Design the body that holds the free end of a stone column on a carving machine's rotary axis. A sliding quill inside it carries the centre.

Datum: the quill's axis and the body's handwheel end.

- Quill: 40 mm in diameter, 165 mm long, starting 20 mm in from the handwheel end, with 40 mm of travel, and 3 mm back from the start to push the centre out. It must be kept from turning, by a guide screw 140 mm in and a slot in its top that runs from 97 to 146 mm in at the start, and be lockable.
- The body stands on a flat steel slide, 113 mm below the axis, screwed from below.
- A cap closes the handwheel end: spigot 42 mm across and 4 mm long, flange 68 mm, three M5 screws on a 56 mm circle. Behind the spigot a 26 mm collar turns, up to 10 mm in.
- Clamp levers with 18 mm hubs stand on the slide 72 mm to each side.
- Load: 1.45 kN down at the centre's point, which stands up to 307 mm from the handwheel end; 2 kN along the axis.
- Wet grit. 200 a year.

At 200 a year a sand casting suits this shape: a barrel, a web and a foot in one piece, with no welds to pull the bore. Iron also makes a good bearing for the quill.

The body is 180 mm long, parted at mid-length, with 1° of draft toward both ends. The 72 mm barrel is therefore still about 69 mm at the ends and backs the cap's 68 mm flange. The foot has 5 mm of stock, of which the draft leaves 3.4 mm at the ends. With 2 mm it would leave 0.4 mm there, less than a sand casting's own error, and the sole would not clean up. The handwheel end, where the cap seats, has 3 mm. The program casts the body with this stock and then mills it off.

The web is 28 mm thick. The 1.45 kN hangs up to 217 mm from its middle: 1450 x 217 / (28 x 180²/6) = 2.1 MPa, with 0.3 MPa of plain compression. The 2 kN thrust acts 93 mm above the foot and bends the web the other way: 2000 x 93 / (28 x 180²/6) = 1.2 MPa. Casting, not strength, sets the thickness. The foot, 96 x 20 mm, stays clear of the lever hubs and takes four M8 threads.

The 40 mm bore runs right through. A 42 mm seat, 36 mm deep, takes the cap and leaves room for the collar. An M6 hole on top takes the quill's guide screw, and an M8 hole in the side its lock.

Wet grit would follow the quill into an open bore, so the centre's end has a counterbore 50 mm across and 10 mm deep for a press-in wiper, 40 x 50 x 7/10. The wiper needs a plain quill under it. With the guide screw 140 mm in, as the brief has it, the slot would open 6 mm outside the body at full travel. The screw's hole is therefore 120 mm in, and the quill's designer is asked to cut the slot 20 mm further back, from 77 to 126 mm in at the start. At full travel it then ends 166 mm in, 4 mm short of the wiper. The two go together: with the brief's slot, a screw at 120 mm would stop the quill after 20 mm of its 40. This departs from the brief's places for screw and slot, so the lead engineer has to agree to it before either piece is made.

The part in CadQuery (millimetres):

```python
"""Tailstock. Origin: the quill's axis, at the body's mid-length. +z points to the handwheel's end, which lies at z = 90; +y is up."""

import math
import cadquery as cq

PITCH = {4: 0.7, 5: 0.8, 6: 1, 8: 1.25, 10: 1.5, 12: 1.75, 16: 2}
LEAD_IN = 0.5
LEG_H = 280
TRAY_T = 3
STRIP_T = 20
PROFILE_H = 21
BEARER_T = 8
PROFILE_Z = LEG_H + TRAY_T + BEARER_T
TABLE_Z = PROFILE_Z + PROFILE_H + STRIP_T
DRAFT = 1
BED_T = 10
BED_TOP, A_Z = TABLE_Z + BED_T, 520
CENTRE_H = A_Z - BED_TOP
BUSH_TOP = 50
TAIL_L = 180
TAIL_R = 36
TAIL_FOOT = (96, 20)
TAIL_WEB = 28
SLIDE_T = 15
TAIL_H = CENTRE_H - BUSH_TOP - SLIDE_T
TAIL_SCREWS = (68, 120)
QUILL_D = 40
QUILL_DOG = 120  # so far back that the quill's slot, cut to suit, never reaches the wiper
QUILL_LOCK = 160
TAIL_CAP_R = 28
TAIL_SEAT = (42, 36)
WIPER_SEAT = (50, 10)  # keeps wet grit out of the bore at the centre's end
CAST_STOCK = 3  # on the handwheel end, and under the foot beyond the section's own 2: the draft takes 1.6 of it at the ends


def turned(*profile):
    """The solid that (diameter, z) points sweep round z."""
    points = [(d / 2, z) for d, z in profile]
    return cq.Workplane("XZ").polyline(points).close().revolve(360, (0, 0), (0, 1))


def blind_tap(d, thread):
    """A tapped hole's tool, from the origin down."""
    core, floor = d - PITCH[d], thread + 3 * PITCH[d]
    return turned(
        (0, 0), (d, 0), (d, -thread), (core, -thread), (core, -floor), (0, -floor - 0.3 * core)
    )


def tailstock_section(stock=0):
    foot, thick = TAIL_FOOT
    web_x, foot_x = TAIL_WEB / 2, foot / 2
    neck_y = -math.sqrt(TAIL_R**2 - web_x**2)
    top, bottom = thick - TAIL_H, -TAIL_H - 2 - stock
    return (
        cq.Sketch()
        .arc((web_x, neck_y), (0, TAIL_R), (-web_x, neck_y))
        .segment((-web_x, top))
        .segment((-foot_x, top))
        .segment((-foot_x, bottom))
        .segment((foot_x, bottom))
        .segment((foot_x, top))
        .segment((web_x, top))
        .close()
        .assemble()
        .vertices(cq.selectors.BoxSelector((-foot, -TAIL_H, -1), (foot, -5, 1)))
        .fillet(6)
        .reset()
    )


h, thick = TAIL_L / 2, TAIL_FOOT[1]

# A casting along z, parted in its middle, with draft toward both ends
section = tailstock_section(CAST_STOCK)
upper = cq.Workplane("XY").placeSketch(section).extrude(h + CAST_STOCK, taper=DRAFT)
lower = cq.Workplane("XY").placeSketch(section).extrude(h, taper=DRAFT).mirror("XY")
body = upper.union(lower)

# The sole and the handwheel end are milled
body = body.cut(
    cq.Workplane("XY", origin=(0, -TAIL_H, 0)).box(120, 10, 2 * h + 10, centered=(True, False, True))
    .translate((0, -10, 0))
)
body = body.cut(cq.Workplane("XY", origin=(0, 0, h)).rect(300, 300).extrude(5))

# The quill's bore, with the wiper's seat below and the cap's seat above
wiper_d, wiper_t = WIPER_SEAT
seat_d, seat_t = TAIL_SEAT
body = body.cut(
    turned(
        (0, -h),
        (wiper_d + 2 * LEAD_IN, -h),
        (wiper_d, -h + LEAD_IN),
        (wiper_d, -h + wiper_t),
        (QUILL_D, -h + wiper_t),
        (QUILL_D, h - seat_t),
        (seat_d, h - seat_t),
        (seat_d, h - LEAD_IN),
        (seat_d + 2 * LEAD_IN, h),
        (0, h),
    )
)

# Screw holes in the foot
body = body.cut(
    cq.Workplane("XZ", origin=(0, -TAIL_H, 0))
    .rarray(*TAIL_SCREWS, 2, 2)
    .circle(8 / 2)
    .extrude(-thick)
)

# Tapped holes for the cap
tap = blind_tap(5, 12).val()
body = body.cut(
    cq.Workplane("XY", origin=(0, 0, h))
    .polarArray(TAIL_CAP_R, 90, 360, 3)
    .eachpoint(lambda loc: tap.moved(loc))
)

# Holes for the quill's dog and lock
body = body.cut(
    cq.Workplane("XZ", origin=(0, 0, h - QUILL_DOG)).circle(6 / 2).extrude(-TAIL_R)
)
body = body.cut(
    cq.Workplane("YZ", origin=(0, 0, h - QUILL_LOCK)).circle(8 / 2).extrude(TAIL_R)
)

result = body
```
